Base of a turning tote fork; 500 a year. Origin: turning axis, top face; minus x is the mouth.

- Ring gear below: six M8 on a 187 mm circle from 30°; 10 mm dowels at 15° and 195°. Wires rise through the middle.
- Stop pin: M10, x 145.
- Side walls: M6, y ±240, every 120 mm from x −285 to 195. Wall faces y ±268.
- Deck: M4, x −280, −45, 190, y ±213.
- Camera: M4, x −318, y ±78. Sensor: M3, x −200 ±13.5.
- Board: M3, 70 × 60 mm, about x 120, y −115.
- Shaft at x 256, 19 mm up: blocks on M5 from below, x ±23, y ±212. Its pulley, 37 mm diameter, spans y 157 to 196. Wires cross under it at y −164 and −186.
- Motor mount: M5 from below, x 327.5 ±30, y 150; shifts to tighten a belt.
- Cover nose: 398 mm inside radius about x 11.
- Tote: 490 N at x −420.

The tote's 490 N at the mouth bends the plate most where two windows narrow it. At x −140 the moment is 490 × 0.28 = 137 N·m, on 300 mm of width. At 10 mm thick that is 27 MPa, which is little for 6061-T6. The windows save 0.8 kg on a part that is lifted and turned all day.

The outline is laser cut: 520 mm wide, 8 mm inside each wall, with a nose 9 mm inside the cover. Holes are then drilled, reamed and tapped in a jig.

A 110 mm hole at the axis passes the wires. One dowel hole is round and the other a short slot, so the dowels locate the plate without fighting over their spacing.

The pulley would clear the top face by only 0.5 mm, so a window lies under it. Another lets the wires dip below the shaft. The motor mount's holes are 6.6 mm for M5 screws, which gives the belt its adjustment.

The part in CadQuery (millimetres):

```python
"""Fork plate."""

import math
import cadquery as cq

SIDES = (1, -1)  # left, then right
CLEAR = {2: 2.4, 3: 3.4, 4: 4.5, 5: 5.5, 6: 6.6, 8: 9, 10: 11, 12: 13.5}  # ISO 273 medium
DOWEL_FREE = 10.02
PLATE = 10
TURN_STOP_R = 145
FORK_NOSE = 412
FORK_NOSE_R = 401
DECK_Y = 200
WALL_Y = 268
ARM_FRONT = -335
REACH_X = 256
UNDERPASS_YS = (-164, -186)
BEARING_Y, REACH_MOTOR, REACH_FACE_Y, MOTOR_BELT_Y = 206, (327.5, 57), 145, 180  # the motor's belt runs close to a bearing
PILLOW_T = 12
SENSOR_EAR = 13.5
FORK_BOARD = (80, 70)
FORK_BOARD_SPOT = (120, -115)
TOTE_SENSOR_X = -200
CAMERA_X = -318


def both(points):
    return [(x, s * y) for s in SIDES for x, y in points]


def corners(dx, dy, x=0, y=0):
    return [(x + a * dx, y + b * dy) for a in SIDES for b in SIDES]


def ring(d, count, start=0, x=0, y=0):
    turns = [math.radians(start + 360 * k / count) for k in range(count)]
    return [(x + d / 2 * math.cos(t), y + d / 2 * math.sin(t)) for t in turns]


def window(x0, x1, y0, y1, r):
    return (
        cq.Workplane("XY")
        .center((x0 + x1) / 2, (y0 + y1) / 2)
        .rect(abs(x1 - x0), abs(y1 - y0))
        .extrude(-PLATE)
        .edges("|Z")
        .fillet(r)
    )


BED_SCREWS = ring(187, 6, 30)
DOWEL_ANGLE = 15
BED_DOWELS = ring(187, 2, DOWEL_ANGLE)
WALL_SCREWS = [(x, 240) for x in (-285, -165, -45, 75, 195)]
FORK_DECK_SCREWS = both([(x, DECK_Y + 13) for x in (-280, -45, 190)])
PILLOW_SCREWS = [(REACH_X + dx, BEARING_Y + PILLOW_T / 2) for dx in (-23, 23)]
MOUNT_SCREWS = [(REACH_MOTOR[0] + dx, REACH_FACE_Y + PLATE / 2) for dx in (-30, 30)]
FORK_CAMERA_SCREWS = both([(CAMERA_X, 78)])
SENSOR_SCREWS = [(TOTE_SENSOR_X + s * SENSOR_EAR, 0) for s in SIDES]


def board_holes(size, spot=(0, 0)):
    return corners(size[0] / 2 - 5, size[1] / 2 - 5, *spot) + [spot] * (size[1] > 100)


half_width = WALL_Y - 8
nose_r = FORK_NOSE_R - 12
nose_x = FORK_NOSE - FORK_NOSE_R + math.sqrt(nose_r**2 - half_width**2)  # where the nose meets the sides

plate = (
    cq.Workplane("XY")
    .moveTo(ARM_FRONT, -half_width)
    .lineTo(nose_x, -half_width)
    .threePointArc((FORK_NOSE - 12, 0), (nose_x, half_width))
    .lineTo(ARM_FRONT, half_width)
    .close()
    .extrude(-PLATE)
    .edges("|Z")
    .fillet(6)
)

for s in SIDES:
    plate = plate.cut(window(-280, -140, s * 60, s * 170, 20))
plate = plate.cut(window(REACH_X - 24, REACH_X + 24, UNDERPASS_YS[1] - 12, UNDERPASS_YS[0] + 14, 8))
plate = plate.cut(window(REACH_X - 20, REACH_X + 20, MOTOR_BELT_Y - 20, MOTOR_BELT_Y + 20, 8))

plate = (
    plate
    .pushPoints([(0, 0)]).hole(110)
    .pushPoints(BED_SCREWS).hole(CLEAR[8])
    .pushPoints(BED_DOWELS[:1]).hole(DOWEL_FREE)
    .pushPoints(BED_DOWELS[1:]).slot2D(2 + 10.2, 10.2, DOWEL_ANGLE).cutBlind(-PLATE)
    .pushPoints([(TURN_STOP_R, 0)]).hole(10)
    .pushPoints(both(WALL_SCREWS)).hole(6)
    .pushPoints(FORK_DECK_SCREWS + FORK_CAMERA_SCREWS).hole(4)
    .pushPoints(board_holes(FORK_BOARD, FORK_BOARD_SPOT) + SENSOR_SCREWS).hole(3)
    .pushPoints(both(PILLOW_SCREWS)).hole(CLEAR[5])
    .pushPoints(MOUNT_SCREWS).hole(6.6)
)

result = plate
```
